- Hangs a lift motor under the carbon tube that runs through a drone's boom.
- Datum: the tube's axis. The tube is 36 mm outside and has a 3.1 mm cross hole, horizontal and square to the axis, at the motor's centre.
- Motor: flat base 72 mm across, facing up, 25 mm below the datum. Its four clearance holes for M5 lie on a rectangle, 20 mm along the tube by 48 mm across. The screws come from below and reach 6 mm past the base.
- Room: the boom's skin is 21 mm above the datum.
- Loads: 304 N of thrust upward, 10.8 N m of motor torque about the vertical, vibration.
- The motor must stay square to the cross hole.
- Rain can enter. Four per drone, 240 a year.

The thrust presses the motor against the mount, so the screws mainly resist torque: 10.8 N m at 26 mm radius is 104 N on each of four if shared evenly. What matters is a flat, square seat that stays so. I mill it from 6061 in one block.

The tube passes through a 36.2 mm bore and is bonded over 44 mm. A 3.1 mm cross hole takes a dowel through tube and mount, which sets the motor's angle while the glue cures and holds it if the bond creeps.

The body is 41 mm wide, which leaves 2.4 mm beside the bore. Its top corners are rounded to 12 mm, since the metal there does little. It ends 20.5 mm above the axis, just under the skin.

Below, a foot 60 mm wide and 7 mm thick reaches past the body on both sides. Its four M5 threads sit there, clear of the tube, and take the full 6 mm of screw.

The model, in FreeCAD:

```python
"""Motor mount."""

import FreeCAD as App
import Part
from FreeCAD import Vector

SPINE_D = 36
FIT = 0.2  # play of a bonded tube in its hole
MOTOR_Z = -25
MOUNT_LENGTH = 44
MOUNT_WIDTH = 60
MOUNT_FOOT = 7
SADDLE = 41
SADDLE_RADIUS = 12
DOWEL_HOLE = 3.1
LIFT_FEET = (20, 48)
LIFT_SCREW = 5


def corners(length, width, x=0, y=0):
    return [(x + a * length / 2, y + b * width / 2) for a in (-1, 1) for b in (-1, 1)]


def make_motor_mount():
    saddle = Part.makeBox(MOUNT_LENGTH, SADDLE, SADDLE / 2 - MOTOR_Z,
                          Vector(-MOUNT_LENGTH / 2, -SADDLE / 2, MOTOR_Z))
    # the two long edges at the top
    top_edges = [e for e in saddle.Edges
                 if e.CenterOfMass.z > SADDLE / 2 - 0.01
                 and abs(e.CenterOfMass.y) > SADDLE / 2 - 0.01]
    saddle = saddle.makeFillet(SADDLE_RADIUS, top_edges)
    foot = Part.makeBox(MOUNT_LENGTH, MOUNT_WIDTH, MOUNT_FOOT,
                        Vector(-MOUNT_LENGTH / 2, -MOUNT_WIDTH / 2, MOTOR_Z))
    mount = saddle.fuse(foot).removeSplitter()

    holes = [
        Part.makeCylinder((SPINE_D + FIT) / 2, 2 * MOUNT_LENGTH,
                          Vector(-MOUNT_LENGTH, 0, 0), Vector(1, 0, 0)),
        Part.makeCylinder(DOWEL_HOLE / 2, MOUNT_WIDTH,
                          Vector(0, -MOUNT_WIDTH / 2, 0), Vector(0, 1, 0)),
    ]
    for x, y in corners(*LIFT_FEET):
        holes.append(Part.makeCylinder(LIFT_SCREW / 2, MOUNT_FOOT + 2,
                                       Vector(x, y, MOTOR_Z - 1)))
    for hole in holes:
        mount = mount.cut(hole)
    return mount.removeSplitter()


result = make_motor_mount()
Part.show(result)
```
